An electric motor's stator has nine separate steel teeth, each wound with its own coil. This piece caps a tooth's front end and guides the end turns. Datum: the tooth's end face, z away from the steel; x outward from the motor's axis.

- Tooth: 6 mm wide from x = 17.3 to 23.9, with a wider shoe inside and the yoke outside.
- Seats in the steel: a 1.5 mm hole and a 1.5 x 1.8 mm slot, at x = 25.7, y = ±2.7.
- Coil: 66 turns in six layers of wire up to 0.513 mm thick, between x = 17.5 and 23.7.
- Paper liners, 0.2 mm thick, lie along the tooth's flanks and run 2.8 mm past the steel.
- 300 V to earth: 3 mm along surfaces.
- Winding at up to 155 °C.
- Room: radius 16.2 to 27.5 mm, z up to 9 mm, 40° sector.
- 180,000 a year.

Hot winding, thin walls and 180,000 pieces a year point to injection-moulded PPS with 40 % glass.

The end turns lie on a saddle 3.3 mm high, which keeps the wire more than 3 mm from the steel's face. Its upper edges are rounded for the wire. Up to 2.9 mm the flanks repeat the tooth's own outline, so the paper liners run on straight from steel to plastic.

Six layers reach about 6.4 mm. The inner wall is therefore 7.6 mm high and 10.6 mm wide, and an equally high post stands on the outer side. A 13 mm wide block on the yoke backs the post.

Two 1.54 mm pegs press into the seats with 0.04 mm of grip; the slot takes up error in their spacing. The saddle is cored from below to keep the walls even, and everything draws along z.

The part in build123d (millimetres):

```python
"""Tooth insulator. Stands on the end of a tooth, z = 0, and carries the tooth's outline on for the liners."""

import math
from build123d import *

TEETH = 9
TOOTH_PITCH = 360 / TEETH
TOOTH_WIDE, TOOTH_ROOT, YOKE_FACE, YOKE_KNEE, SLOT_FILLET = 6, 17.3, 23.9, 6.6, 0.5
SHOE_WIDE, SHOE_SLOPE = 9.4, 30
PEGS = [(25.7, -2.7), (25.7, 2.7)]
PEG_HOLE = 1.5
FILM = 0.2
LINER_ROOM = 2.9
COIL_FROM, COIL_TO = TOOTH_ROOT + FILM, YOKE_FACE - FILM
SADDLE_HIGH = 3.3
INSULATOR_HIGH, INSULATOR_WALL, INSULATOR_DRAFT, INNER_WALL_WIDE, STANDOFF_WIDE = 7.6, 1.1, 0.6, 10.6, 2.6
BLOCK_WIDE, BLOCK_HIGH, BLOCK_RADIUS, PEG_LONG, PEG_OVER = 13, 4.8, 26.8, 1.5, 0.04
PIN_CHAMFER = 0.2
DOWN = (Align.CENTER, Align.CENTER, Align.MAX)


def lean(length, angle):
    return length * math.tan(math.radians(angle))


def polar(radius, angle):
    return radius * math.cos(math.radians(angle)), radius * math.sin(math.radians(angle))


def in_slot(radius, off):
    """The point that lies so far out along the middle of the slot on a tooth's +y side, and so far off it toward the tooth."""
    return Vector(polar(radius, TOOTH_PITCH / 2)) + Vector(polar(off, TOOTH_PITCH / 2 - 90))


SLOT_BOTTOM = in_slot(1, 0).dot(Vector(YOKE_FACE, YOKE_KNEE))
SLOT_CORNERS = [(TOOTH_ROOT, TOOTH_WIDE / 2), (YOKE_FACE, TOOTH_WIDE / 2), (YOKE_FACE, YOKE_KNEE)]


def slots_outline():
    """The half slots on both sides of a tooth."""
    tip, past = TOOTH_ROOT - lean((SHOE_WIDE - TOOTH_WIDE) / 2, SHOE_SLOPE), in_slot(SLOT_BOTTOM, -TOOTH_WIDE)
    with BuildSketch() as slots:
        Polygon((0, SHOE_WIDE / 2), (tip, SHOE_WIDE / 2), *SLOT_CORNERS, (past.X, past.Y), (0, past.Y), align=None)
        fillet([slots.vertices().sort_by_distance((*corner, 0))[0] for corner in SLOT_CORNERS], SLOT_FILLET)
        mirror(about=Plane.XZ)
    return slots.sketch


def saddle_pocket():
    """What the mould cores out from under the saddle."""
    with BuildPart() as pocket:
        with BuildSketch():
            with Locations(((COIL_FROM + COIL_TO) / 2, 0)):
                RectangleRounded(COIL_TO - COIL_FROM - INSULATOR_WALL, TOOTH_WIDE - 2 * INSULATOR_WALL, 0.6)
        extrude(amount=SADDLE_HIGH - INSULATOR_WALL, taper=1)
    return pocket.part


slots, pocket = slots_outline(), saddle_pocket()
with BuildPart() as insulator:
    # saddle under the end turns
    with BuildSketch(Plane.YZ.offset(COIL_FROM - INSULATOR_WALL / 2)) as saddle:
        Rectangle(TOOTH_WIDE, SADDLE_HIGH, align=(Align.CENTER, Align.MIN))
        fillet(saddle.vertices().group_by(Axis.Y)[-1], SADDLE_HIGH - LINER_ROOM)
    extrude(amount=COIL_TO - COIL_FROM + INSULATOR_WALL)
    # inner coil wall, and the outer one
    with BuildSketch():
        with Locations((COIL_FROM, 0)):
            Rectangle(TOOTH_WIDE, INNER_WALL_WIDE, align=(Align.MAX, Align.CENTER))
        Circle(COIL_FROM - INSULATOR_WALL, mode=Mode.SUBTRACT)
        with Locations((COIL_TO + INSULATOR_WALL, 0)):
            Rectangle(2 * INSULATOR_WALL, STANDOFF_WIDE)
    extrude(amount=INSULATOR_HIGH, taper=INSULATOR_DRAFT)
    # block on the yoke
    with BuildSketch():
        Circle(BLOCK_RADIUS)
        with Locations((COIL_TO, 0)):
            Rectangle(BLOCK_RADIUS, BLOCK_WIDE, align=(Align.MIN, Align.CENTER), mode=Mode.INTERSECT)
    extrude(amount=BLOCK_HIGH, taper=INSULATOR_DRAFT)
    extrude(slots, LINER_ROOM, dir=(0, 0, 1), mode=Mode.SUBTRACT)
    add(pocket, mode=Mode.SUBTRACT)
    # two pegs, pressed into the pack
    with Locations(PEGS):
        Cylinder((PEG_HOLE + PEG_OVER) / 2, PEG_LONG, align=DOWN)
    chamfer(insulator.edges().group_by(Axis.Z)[0], PIN_CHAMFER)

result = insulator.part
```
